Along each side of a white cabinet's painted ABS lid runs a flat bevel, 47 degrees from the horizontal, that is to carry a blue accent strip. The bevel measures 39 mm from its lower to its upper edge, and because the lid's corners are round it is about 380 mm long near the bottom and 440 mm near the top, with the front end slanting more than the rear. The strip carries no load but is wiped with disinfectant, and 80 are needed a year, half for each side.

A strip that only shows colour can be thin: 1 mm ABS sheet, blue right through, so wiping cannot wear the colour off. It is glued on, and being the lid's own plastic it grows with it in warmth.

The outline follows the bevel. It is 36.5 mm high, which leaves about 1.5 mm of white above and below, so a small error in placing does not push it over an edge. The lower edge is 370 mm long and the upper 430 mm, with the longer slant at the front. The lid's 70 mm corner radius sets the place of the lower front corner: 66.5 mm behind the lid's front edge it keeps 1.2 mm of white below it, but 10 mm further forward, where the radius already cuts into the bevel, it would hang about 0.4 mm over the lower edge. Corners have a 2 mm radius, so that a cloth does not lift them.

The laser cuts it in one pass. With no step or countersink on either face, the same strip turned over fits the other side.

CAD program (FreeCAD, mm):

```python
"""Cabinet trim: x runs rearward from 478.5 in front of the lid's front edge, y up the slope from the bevel's lower edge."""

import FreeCAD as App
import Part
from FreeCAD import Vector

TRIM_T = 1

# The first corner stays behind the place where the lid's round front corner cuts into the bevel
corners = [Vector(545, 1.5, 0), Vector(915, 1.5, 0), Vector(932, 38, 0), Vector(502, 38, 0)]
trim = Part.Face(Part.makePolygon(corners + corners[:1])).extrude(Vector(0, 0, TRIM_T))
upright = [e for e in trim.Edges if abs(e.CenterOfMass.z - TRIM_T / 2) < 1e-6]
trim = trim.makeFillet(2, upright)

result = trim
Part.show(result)
```
